A voltage transformer on a line pole has a live screw terminal on top of each epoxy bushing. Design a hood that covers the terminal. Heights count from the lower edge of the bushing's head.

- Head: Ø58, from 0 to 43 mm, smooth. Above it a Ø18 metal stem rises to 62 mm, then an M8 stud to 78 mm.
- The lead, Ø7, lies on the stem's shoulder under a nut and leaves sideways at about 66 mm. It may leave in any direction round the bushing.
- The bushing's top shed is Ø110, 28 mm below the head. Each bushing leans 22° from upright.
- The hood is threaded over the lead's free end, pushed on by hand in gloves, and must come off again without tools.
- Sun, rain and frost for decades; 1,200 a year.

Sun and frost, and a hood that has to stretch on, point to silicone moulded in one piece. It strips off its two cores because it stretches.

The grip bore is 55 mm on a 58 mm head, so it holds by 3 mm of stretch along the head's whole height and can be turned toward its lead. Inside, the hood reaches 97 mm, which leaves 19 mm free above the stud.

A spout, Ø58 outside, carries the lead out at 66 mm height and ends 96 mm from the axis. Its 12 mm opening lets the 7 mm lead be threaded through before its outer end gets a lug.

Rain that gets in round the lead needs a way out, for the grip closes the bottom and the opening's edge lies 20 mm above the spout's floor. A 6 mm hole through the spout's underside, 75 mm from the axis, drains the spout. Alone it would do only on the bushing's low side. On the high side the spout slopes up by 22°, and water would reach the hole's edge at 40 cos 22° + 72 sin 22° = 64 mm, above the stem's shoulder at 62 cos 22° = 57 mm.

So three more 6 mm holes stand level with the head's top, one opposite the spout and one on each side. With the low side midway between two of them, 27.5 × sin 22° × (1 − cos 45°) = 3 mm of water stays at the head's edge, well below the lead. The hood thus serves every direction. In return, a hole on the high side lets in some rain itself, which runs across the head's top and out on the low side. Where there is a choice, the spout points to the low side, so that the lead falls away from the terminal. All four holes are punched after moulding.

Below the grip, a Ø116 skirt sheds most of the water on the bushing's low side, clear of the Ø110 shed, and hangs only 8 mm down, so air still passes between them. On the spout's side a rib ends in a tab 9 mm beyond the skirt, to pull the hood on by. The wall is 3 mm at the crown, the spout and the skirt's rim, 4.5 mm round the grip and 2 mm at the spout's end; the skirt thickens to 10 mm at its root.

CAD program (FreeCAD, mm):

```python
"""VT boot. A silicone hood over a bushing's terminal, with a spout for the lead, and a skirt with a tab to pull it on by."""

import math
import FreeCAD as App
import Part
from FreeCAD import Vector

BUSHING_L = 335
BUSHING_HEAD_D = 58
BOOT_Z, BOOT_SKIRT_D, BOOT_H, BOOT_WALL, BOOT_SPOUT_D, BOOT_SPOUT_Z, BOOT_SPOUT_L = 292, 116, 100, 3, 58, 66, 96
BOOT_STRETCH = 3
BOOT_RIM = 8
BOOT_TAB = 9
BOOT_DRAIN_D, BOOT_DRAIN_OUT = 6, 75  # the spout's drain is so far from the axis


def outline(points):
    """A polygon in the XZ plane; a third number rounds that corner."""
    corners = [Vector(p[0], 0, p[1]) for p in points]
    bends = []
    for i, corner in enumerate(corners):
        if len(points[i]) < 3:
            bends.append([corner])
            continue
        radius = points[i][2]
        before = (corners[i - 1] - corner).normalize()
        after = (corners[(i + 1) % len(corners)] - corner).normalize()
        half = before.getAngle(after) / 2
        start = corner + before * (radius / math.tan(half))
        middle = corner + (before + after).normalize() * (radius / math.sin(half) - radius)
        end = corner + after * (radius / math.tan(half))
        bends.append([start, middle, end])
    edges = []
    for i, bend in enumerate(bends):
        edges.append(Part.LineSegment(bends[i - 1][-1], bend[0]).toShape())
        if len(bend) == 3:
            edges.append(Part.Arc(*bend).toShape())
    return Part.Face(Part.Wire(edges))


def turned(profile, placement=App.Placement()):
    """Revolves (radius, height) points about the placement's upright axis."""
    solid = outline(profile).revolve(Vector(0, 0, 0), Vector(0, 0, 1), 360)
    return solid.transformed(placement.toMatrix())


grip, crown, shoulder, spout, wall, nose = BUSHING_HEAD_D / 2, 26, BUSHING_L - BOOT_Z + BOOT_WALL + 1, BOOT_SPOUT_D / 2, BOOT_WALL, BOOT_SPOUT_L - 12
# upright axis along +X, radius along +Y
across, skirt = App.Placement(Vector(0, 0, BOOT_SPOUT_Z), App.Rotation(Vector(1, 1, 1), 120)), BOOT_SKIRT_D / 2
rib = [(skirt - 1, -BOOT_RIM), (skirt + BOOT_TAB, -BOOT_RIM, 3), (skirt + BOOT_TAB, 8, 4), (grip + 8, 14, 5), (grip + 8, shoulder), (grip, shoulder), (grip, 1), (skirt - 1, 1)]

piece = turned([(0, 0), (skirt - wall, 0), (skirt - wall, -BOOT_RIM), (skirt, -BOOT_RIM), (skirt, wall, 3), (grip + wall, 10, 6),
                (grip + wall, shoulder, 5), (crown, shoulder + 4, 2), (crown, BOOT_H, 6), (0, BOOT_H)])
piece = piece.fuse(turned([(0, 0), (crown - 2, 0), (crown - 2, 18), (spout, 32, 20), (spout, nose, 5), (spout - 8, nose),
                           (spout - 10, BOOT_SPOUT_L, 4), (0, BOOT_SPOUT_L)], across)).removeSplitter()
tab = outline(rib).translated(Vector(0, -wall, 0)).extrude(Vector(0, 2 * wall, 0))
piece = piece.fuse(tab).removeSplitter()
piece = piece.cut(turned([(0, 0), (grip - BOOT_STRETCH / 2, 0), (grip - BOOT_STRETCH / 2, shoulder - wall), (crown - wall, shoulder + 1),
                          (crown - wall, BOOT_H - wall, 3), (0, BOOT_H - wall)]))
piece = piece.cut(turned([(0, 0), (crown - 2 - wall, 0), (crown - 2 - wall, 19), (spout - wall, 33), (spout - wall, nose - wall, 2), (spout - 8 - wall, nose - wall),
                          (spout - 10 - wall, BOOT_SPOUT_L - 2), (6, BOOT_SPOUT_L - 2), (6, BOOT_SPOUT_L), (0, BOOT_SPOUT_L)], across))

# Drains: one under the spout, and three level with the head's top, so that the spout may point any way round a leaning bushing
drain = BOOT_DRAIN_D / 2
piece = piece.cut(Part.makeCylinder(drain, spout + 1, Vector(BOOT_DRAIN_OUT, 0, BOOT_SPOUT_Z), Vector(0, 0, -1)))
for way in (Vector(-1, 0, 0), Vector(0, -1, 0), Vector(0, 1, 0)):
    piece = piece.cut(Part.makeCylinder(drain, skirt, Vector(0, 0, BUSHING_L - BOOT_Z + drain), way))

result = piece.removeSplitter()
Part.show(result)
```
